A small spring motor speeds up through several gear stages. The same wheel is wanted in three of them, each time carried by one pinion and driving the next.

Interfaces, from the wheel's axis:
- It sits on a soft brass spigot, 3.6 mm in diameter and 1.25 mm long, with a 1.95 mm bore. The spigot ends in a shoulder on the pinion.
- In two places it drives a 12-tooth pinion at 12.0 mm centres, in the third a 10-tooth pinion at 11.5 mm.
- The pinions have module 0.5, a 20° pressure angle and a profile shift of +0.3.

Loads and duty:
- The slowest wheel carries 16 N·mm, and must not turn on its spigot.
- Light oil, dry room.

Quantity: 90,000 a year.

The centres fix 36 teeth: 0.5 × (36 + 12) / 2 = 12.0 mm, and with 10 teeth 11.5 mm. A shift of −0.3 on the wheel balances the pinions' +0.3, so these standard centres hold.

At 16 N·mm the tooth force is 16 / 9 = 1.8 N. Brass sheet of 0.6 mm is ample for that, and C260 blanks cleanly. Ninety thousand a year justify a compound die, which cuts teeth and bore in one stroke and so keeps them concentric.

The spigot is longer than the wheel is thick, so its end can be staked over. A plain round bore would then hold by friction alone. I add three notches to the bore, 0.8 mm wide and reaching 2.2 mm from the axis. The staked brass flows into them and locks the wheel. At 2 mm radius the torque makes 8 N, spread over three faces of 0.4 × 0.6 mm: about 11 MPa.

The model, in build123d:

```python
"""Wheel."""

import math
from build123d import *

MODULE, SHIFT, BACKLASH = 0.5, 0.3, 0.05
WHEEL_TEETH = 36
WHEEL_T = 0.6
SPIGOT_D = 3.6
NOTCHES, NOTCH_W, NOTCH_R = 3, 0.8, 2.2  # in each wheel's bore; the staked spigot fills them


def polar(centre, distance, angle):
    return centre[0] + distance * math.cos(math.radians(angle)), centre[1] + distance * math.sin(math.radians(angle))


def gear(teeth, shift):
    """Involute outline, 20 degrees, with a tooth on +x."""
    pitch_r, pressure = MODULE * teeth / 2, math.radians(20)
    base_r, tip_r, root_r = pitch_r * math.cos(pressure), pitch_r + MODULE * (1 + shift), pitch_r - MODULE * (1.25 - shift)

    def half_tooth(r):
        roll = math.acos(min(base_r / r, 1))
        thickness = MODULE * (math.pi / 2 + 2 * shift * math.tan(pressure)) - BACKLASH
        return math.degrees(thickness / (2 * pitch_r) + math.tan(pressure) - pressure - math.tan(roll) + roll)
    foot_r, edges = max(base_r, root_r), []
    flank = [foot_r, (foot_r + tip_r) / 2, tip_r]
    for k in range(teeth):
        at, step = 360 * k / teeth, 360 / teeth
        rise, fall = ([polar((0, 0), r, at + way * half_tooth(r)) for r in flank[::-way]] for way in (-1, 1))
        root = [polar((0, 0), root_r, a) for a in (at + half_tooth(foot_r), at + step - half_tooth(foot_r))]
        floor = [fall[-1], *root, polar((0, 0), foot_r, at + step - half_tooth(foot_r))] if foot_r > root_r else root
        edges += [Edge.make_three_point_arc(*rise), Edge.make_line(rise[-1], fall[0]), Edge.make_three_point_arc(*fall),
                  *map(Edge.make_line, floor, floor[1:])]
    return Face(Wire(edges))


def notched_bore():
    with BuildSketch() as bore:
        Circle(SPIGOT_D / 2)
        with PolarLocations(0, NOTCHES):
            Rectangle(NOTCH_R, NOTCH_W, align=(Align.MIN, Align.CENTER))
    return bore.face()


teeth, bore = gear(WHEEL_TEETH, -SHIFT), notched_bore()
with BuildPart() as wheel:
    extrude(teeth, WHEEL_T, dir=(0, 0, 1))
    extrude(bore, WHEEL_T, dir=(0, 0, 1), mode=Mode.SUBTRACT)

result = wheel.part
```
